Design the support for a small laser scanner that hangs upside down behind a mobile robot. Datum: the panel's outer face, on the scanner's centre line, level with the scanner's mounting face.

1. Scanner: 0.15 kg, base 50 x 50 mm, four M3 threads at 40 x 40 mm, centre 34 mm out from the panel.
2. It looks out all round below the datum, and its plugs enter the panel there. Nothing may reach below that level.
3. The panel is 2 mm aluminium, flat up to 38 mm above the datum, and can be drilled to suit.
4. A fan filter begins 29 mm to one side of the centre line.
5. People will lean on it: allow 100 N down at the outer edge.
6. Stray reflections disturb the scanner.

Indoor use, 200 a year.

Since nothing may hang below the mounting face, the support is an angle whose fixing leg points up. It is laser-cut from 3 mm 5052, bent once and coated matt black against reflections.

The level leg is 54 mm wide and reaches 61 mm out, so it covers the scanner's base by 2 mm at the sides and the outer edge. It also leaves 2 mm to the fan filter. Four 3.4 mm holes match the scanner's threads. The outer corners are rounded to 7 mm, because people pass them.

The upright leg is 29 mm high and ends below the bend in the panel. Two screws, 32 mm apart and 20 mm up, hold it. The 100 N at the edge gives about 6 N m. Across the section weakened by the two 5.4 mm screw holes that is at most 92 MPa.

The part in build123d (millimetres):

```python
"""Lidar shelf. One leg lies on the rear panel at y = 0; the scanner hangs under the other, at z = 0."""

from build123d import *

LENGTH = 860
END = LENGTH / 2
SHEET = 2  # default thickness and inner bend radius in sheet_section; the shelf uses SHELF_T for both
LIDAR_BASE = 50
LIDAR_SCREWS = 40
BRACKET_HOLE = 5.4  # on an M4 screw it leaves 0.7 each way to level the scanner
REAR_LIDAR = (-60, END + 34, 185)
SHELF_T = 3
SHELF_UP = 29
SHELF_SCREWS = (-16, 16)
SHELF_SCREW_AT = 20
UP = (0, 0, 1)
LEFT = (1, 0, 0)
BACK = (0, 1, 0)
SIDES = (1, -1)
CLEAR = {3: 3.4, 4: 4.5, 5: 5.5, 6: 6.6, 8: 9}  # clearance holes


def at(origin, z=UP, x=None):
    """A place whose z, and x if it matters, point as given."""
    return Location(Plane(origin, x_dir=x or (BACK if abs(z[0]) > 0.9 else LEFT), z_dir=z))


def grid(pitch, centre=(0, 0)):
    """The four corners of a hole pattern."""
    return [(centre[0] + i * pitch[0] / 2, centre[1] + j * pitch[1] / 2) for i in SIDES for j in SIDES]


def sheet_section(line, t=SHEET, r=SHEET):
    """The section of bent sheet that lies to the left of a line of corners, with the inner radius r at each."""
    points = [Vector(*p) for p in line]
    lefts = [Vector(0, 0, 1).cross(b - a).normalized() for a, b in zip(points, points[1:])]
    pairs = list(zip(lefts[:1] + lefts, lefts + lefts[-1:]))
    other = [p + (a + b) * (t / (1 + a.dot(b))) for p, (a, b) in zip(points, pairs)]
    with BuildSketch() as section:
        Polygon(*points, *other[::-1], align=None)
        for p, q, (a, b) in list(zip(points, other, pairs))[1:-1]:
            outer, inner = (p, q) if a.cross(b).Z > 0 else (q, p)
            fillet(section.vertices().sort_by_distance(outer)[0], r + t)
            fillet(section.vertices().sort_by_distance(inner)[0], r)
    return section.sketch


reach = REAR_LIDAR[1] - END
with BuildPart() as shelf:
    with BuildSketch(Plane.YZ):
        add(sheet_section([(0, SHELF_UP), (0, 0), (reach + LIDAR_BASE / 2 + 2, 0)], SHELF_T, SHELF_T))
    extrude(amount=LIDAR_BASE / 2 + 2, both=True)
    fillet(shelf.edges().filter_by(Axis.Z).group_by(Axis.Y)[-1], 7)
    with Locations(*[(x, y, SHELF_T) for x, y in grid((LIDAR_SCREWS, LIDAR_SCREWS), (0, reach))]):
        Hole(CLEAR[3] / 2, SHELF_T)
    with Locations(*[at((x, SHELF_T, SHELF_SCREW_AT), BACK) for x in SHELF_SCREWS]):
        Hole(BRACKET_HOLE / 2, SHELF_T)

result = shelf.part
```
